A quadcopter's leg has to be held under its centre plate, and come off with a hex key after a crash. The datum is the point where the leg's axis meets the plate's underside; x points outward.

The plate is flat, with M3 threads at x = ±13.25, y = ±14 mm. The leg is a 16 mm h8 tube that runs down and outward, 24 degrees from vertical. Its square-cut top lies 5 mm down the axis. A notch in its outer side, 6 mm wide and 7 mm deep with a round end, is there to set its rotation.

At the foot, 177 mm down the axis, a bad landing gives 42 N up and 21 N outward. Landing on one end of the skid, 42 N up at 116.5 mm fore or aft of the leg, twists the leg by 2 N m and bends it fore and aft by 4.5 N m. Allow for wet and summer heat. 2,000 a year.

An angled bore, a flange and a clamp in one piece, 2,000 times a year, point to injection moulding. I use PA6-GF30.

The tube stands against a shoulder and sits 19 mm deep. A 5.9 mm key fills its notch and takes the twist. The collar is slit on its inner side, and two M2.5 screws through round ears pinch it. The slit ends at the flange's underside, which keeps the collar whole where bending is greatest. It therefore closes very little, so the seat is a light push fit of 15.97 mm. Its band is ±0.06 mm, gauged on conditioned mouldings: from 0.09 mm tight to 0.06 mm slack, which the screws must take up. Heels on the ears meet if a screw is overtightened. The grip is to be tested damp and hot, on the widest seats too.

The foot load makes 36 N × 177 mm = 6.4 N m, or about 120 N on each of two flange screws. Landing on one end of the skid loads one screw most: 42 N × 116.5 mm = 4.9 N m fore and aft and 42 N × 72 mm = 3.0 N m sideways put about 145 N on it.

The mould parts in the plane of the slit. A slide cores the flange holes along the leg, so they are oblong to let upright screws pass.

The model, in CadQuery:

```python
"""Leg socket. A slit collar, whole all round where it meets its flange. Its origin is where the leg's axis meets the plate, and +x points outward."""

import math
import cadquery as cq

M25_HOLE = 2.7
M3_FREE_HOLE = 3.4  # in the flange, which meets threads that are fixed in the plate
LEAD_IN = 0.3
DRAFT = 1
HALF_DRAFT = math.tan(math.radians(DRAFT / 2))  # as a slope, in slits and under the flange
CORNER_R = 1
LEG_D = 16
LEAN = 24
KEY_W = 6
FORK_DEPTH = 7
KEY_PLAY = 0.1
SOCKET_GRIP = 0.03  # the flange lets the socket's collar close but little, so it is a light push fit on the leg's h8 tube
SLIT_W = 2
HEEL_X = 2.2
SOCKET_HEEL_GAP = 0.5
CLAMP_SEAT = 5.3
HEAD_HOLE = 5
TRAP_AF, RIB_AF, RIB_W, RIB_H = 5.2, 4.7, 1, 1.8  # a nut's hexagon pocket, and the ramped ribs that crush to keep it there
SOCKET_D, SOCKET_L = 20.5, 24
SOCKET_STOP, SOCKET_THROAT = 5, 13  # the shoulder that the leg stands against
SLIT_END = 1
FLANGE_W, FLANGE_L, FLANGE_T, FLANGE_R = 36, 37, 3.5, 3
FLANGE_PITCH_X, FLANGE_PITCH_Y = 26.5, 28
SOCKET_BLEND_R = 2  # between collar and flange
EAR_OFFSET, EAR_DEPTHS, EAR_R, EAR_NECK = 13, (7, 18), 4, 6.5
EAR_W, EAR_EDGE_R, EAR_BLEND_R = 17, 0.8, 1
ROOM = 100  # more than the whole part

SOCKET_SEAT_R = (LEG_D - SOCKET_GRIP) / 2
lean = math.radians(LEAN)
LEG_PLANE = cq.Plane(
    origin=(0, 0, 0), xDir=(math.cos(lean), 0, math.sin(lean)), normal=(-math.sin(lean), 0, math.cos(lean))
)  # in the socket: z runs up the leg
across = cq.Plane(origin=(0, 0, 0), xDir=LEG_PLANE.yDir, normal=LEG_PLANE.xDir)
ear_plane = cq.Plane(origin=(0, 0, 0), xDir=LEG_PLANE.xDir, normal=LEG_PLANE.yDir * -1)


def room_beyond(plane):
    """All the room on the side that a plane faces."""
    return cq.Workplane(plane).box(ROOM, ROOM, ROOM, centered=(True, True, False))


def nut_trap():
    """The room for an M2.5 nut, from its seat at z = 0 upward, with a corner toward x. Two ribs lead it in and grip its flats."""
    rib = (
        cq.Workplane("YZ")
        .polyline([(RIB_AF / 2, 0), (TRAP_AF / 2, 0), (TRAP_AF / 2, RIB_H), (RIB_AF / 2, RIB_H - 2 * LEAD_IN)])
        .close()
        .extrude(RIB_W / 2, both=True)
    )
    trap = cq.Workplane("XY").polygon(6, TRAP_AF / math.cos(math.radians(30))).extrude(EAR_W / 2)
    return trap.cut(rib).cut(rib.mirror("XZ"))


def socket_bore():
    """The leg's straight seat with its lead-in and key, the drafted throat above it, and the drafted slit with its round end and heels."""
    mouth, top, reach = -SOCKET_L - LEAD_IN, LEG_D, EAR_OFFSET + EAR_R + LEAD_IN
    narrow = SLIT_W / 2 - HALF_DRAFT * (SOCKET_L - SLIT_END)
    wide = SLIT_W / 2 + HALF_DRAFT * LEAD_IN
    slit = (
        cq.Workplane(across)
        .moveTo(-wide, mouth)
        .lineTo(wide, mouth)
        .lineTo(narrow, -SLIT_END)
        .threePointArc((0, narrow - SLIT_END), (-narrow, -SLIT_END))
        .close()
        .extrude(-EAR_OFFSET - HEEL_X)
    )
    heel_gap = (
        cq.Workplane(across)
        .center(0, mouth)
        .rect(SOCKET_HEEL_GAP, -SLIT_END - mouth, centered=(True, False))
        .extrude(-reach)
    )
    seat = (
        cq.Workplane(ear_plane)
        .polyline([
            (0, mouth), (SOCKET_SEAT_R + LEAD_IN, mouth), (SOCKET_SEAT_R + LEAD_IN, -SOCKET_L), (SOCKET_SEAT_R, LEAD_IN - SOCKET_L),
            (SOCKET_SEAT_R, -SOCKET_STOP), (SOCKET_THROAT / 2, -SOCKET_STOP), (SOCKET_THROAT / 2 - 2 * HALF_DRAFT * (top + SOCKET_STOP), top), (0, top),
        ])
        .close()
        .revolve(360, (0, 0), (0, 1))
    )
    key_plane = cq.Workplane(across).workplane(offset=SOCKET_THROAT / 2 - LEAD_IN).center(0, -SOCKET_STOP)
    key_end = key_plane.slot2D(2 * (FORK_DEPTH - LEAD_IN), KEY_W - KEY_PLAY, 90).extrude(LEG_D)
    key = key_plane.rect(KEY_W - KEY_PLAY, top, centered=(True, False)).extrude(LEG_D, combine=False)
    return slit.union(heel_gap).union(seat).cut(key_end).cut(key)


def socket_ear():
    """A round ear about z, with its neck toward +x."""
    corner_y = EAR_NECK / 2 + CORNER_R
    corner_x = math.sqrt((EAR_R + CORNER_R) ** 2 - corner_y ** 2)
    part_way = EAR_R / (EAR_R + CORNER_R)
    return (
        cq.Workplane("XY")
        .moveTo(2 * EAR_R, EAR_NECK / 2)
        .lineTo(corner_x, EAR_NECK / 2)
        .tangentArcPoint((corner_x * part_way, corner_y * part_way), relative=False)
        .threePointArc((-EAR_R, 0), (corner_x * part_way, -corner_y * part_way))
        .tangentArcPoint((corner_x, -EAR_NECK / 2), relative=False)
        .lineTo(2 * EAR_R, -EAR_NECK / 2)
        .close()
        .extrude(EAR_W / 2, taper=DRAFT)
        .faces(">Z")
        .edges("not >X")
        .fillet(EAR_EDGE_R)
        .mirror("XY", union=True)
    )


def joins_ear(edge):
    """Whether an edge is one where an ear meets the collar."""
    ends = [LEG_PLANE.toLocalCoords(p) for p in (edge.startPoint(), edge.endPoint())]
    middle = LEG_PLANE.toLocalCoords(edge.Center())
    on_collar = all(abs(math.hypot(p.x, p.y) - SOCKET_D / 2) < 0.01 for p in ends)
    return on_collar and middle.x < -EAR_R and abs(middle.y) > 0.1


def flange_holes():
    """Cored along the leg, and so oblong that an upright screw passes."""
    depth, slant = FLANGE_T + LEAD_IN, math.tan(math.radians(LEAN))
    outline = cq.Workplane("XY").slot2D(slant * FLANGE_T + M3_FREE_HOLE, M3_FREE_HOLE).val()
    hole = cq.Solid.extrudeLinear(outline, [], LEG_PLANE.zDir * (-depth * math.hypot(1, slant)))
    return (
        cq.Workplane("XY", origin=(-slant * FLANGE_T / 2, 0, 0))
        .rarray(FLANGE_PITCH_X, FLANGE_PITCH_Y, 2, 2)
        .eachpoint(lambda loc: hole.moved(loc), True)
    )


def flange_blank():
    """The flange's outline, drawn out both ways along the leg."""
    end_y = FLANGE_L / 2
    end_x = FLANGE_W / 2 - end_y * math.tan(math.radians(DRAFT))
    points = [
        (FLANGE_W / 2, 0), (end_x, end_y), (-end_x, end_y),
        (-FLANGE_W / 2, 0), (-end_x, -end_y), (end_x, -end_y),
    ]
    outline = cq.Face.makeFromWires(cq.Wire.makePolygon([cq.Vector(x, y, -FLANGE_T / 2) for x, y in points], close=True))
    outline = outline.fillet2D(FLANGE_R, [v for v in outline.Vertices() if abs(v.Y) > end_y / 2])
    upper = cq.Solid.extrudeLinear(outline, LEG_PLANE.zDir * FLANGE_T)
    lower = cq.Solid.extrudeLinear(outline, LEG_PLANE.zDir * -FLANGE_T)
    return cq.Workplane(obj=upper).union(cq.Workplane(obj=lower))


ears = [(-EAR_OFFSET, -depth) for depth in EAR_DEPTHS]
underside = cq.Plane(origin=(0, FLANGE_PITCH_Y / 2, -FLANGE_T), xDir=(1, 0, 0), normal=(0, -HALF_DRAFT, 1))

collar = (
    cq.Workplane(LEG_PLANE)
    .workplane(offset=-SOCKET_L)
    .circle(SOCKET_D / 2)
    .extrude(SOCKET_L + SOCKET_D / 2)
    .faces("<Z")
    .edges()
    .chamfer(LEAD_IN)
)
socket = (
    flange_blank()
    .intersect(room_beyond(underside))
    .union(collar)
    .cut(room_beyond("XY"))
    .edges(cq.selectors.NearestToPointSelector((0, 0, -FLANGE_T)))
    .fillet(SOCKET_BLEND_R)
    .cut(room_beyond("XZ"))
    .mirror("XZ", union=True)
)

ear = socket_ear().val()
socket = socket.union(cq.Workplane(ear_plane).pushPoints(ears).eachpoint(lambda loc: ear.moved(loc), True))
socket = socket.edges().filter(joins_ear).fillet(EAR_BLEND_R)

screw_holes = cq.Workplane(ear_plane).pushPoints(ears).circle(M25_HOLE / 2).extrude(EAR_W, both=True)
head_holes = (
    cq.Workplane(ear_plane)
    .workplane(offset=CLAMP_SEAT)
    .pushPoints(ears)
    .circle(HEAD_HOLE / 2)
    .extrude(EAR_W / 2, taper=-DRAFT)
)
trap = nut_trap().rotate((0, 0, 0), (1, 0, 0), 180).val()
nut_traps = (
    cq.Workplane(ear_plane)
    .workplane(offset=-CLAMP_SEAT)
    .pushPoints(ears)
    .eachpoint(lambda loc: trap.moved(loc), True)
)

result = socket.cut(socket_bore()).cut(screw_holes).cut(head_holes).cut(nut_traps).cut(flange_holes())
```
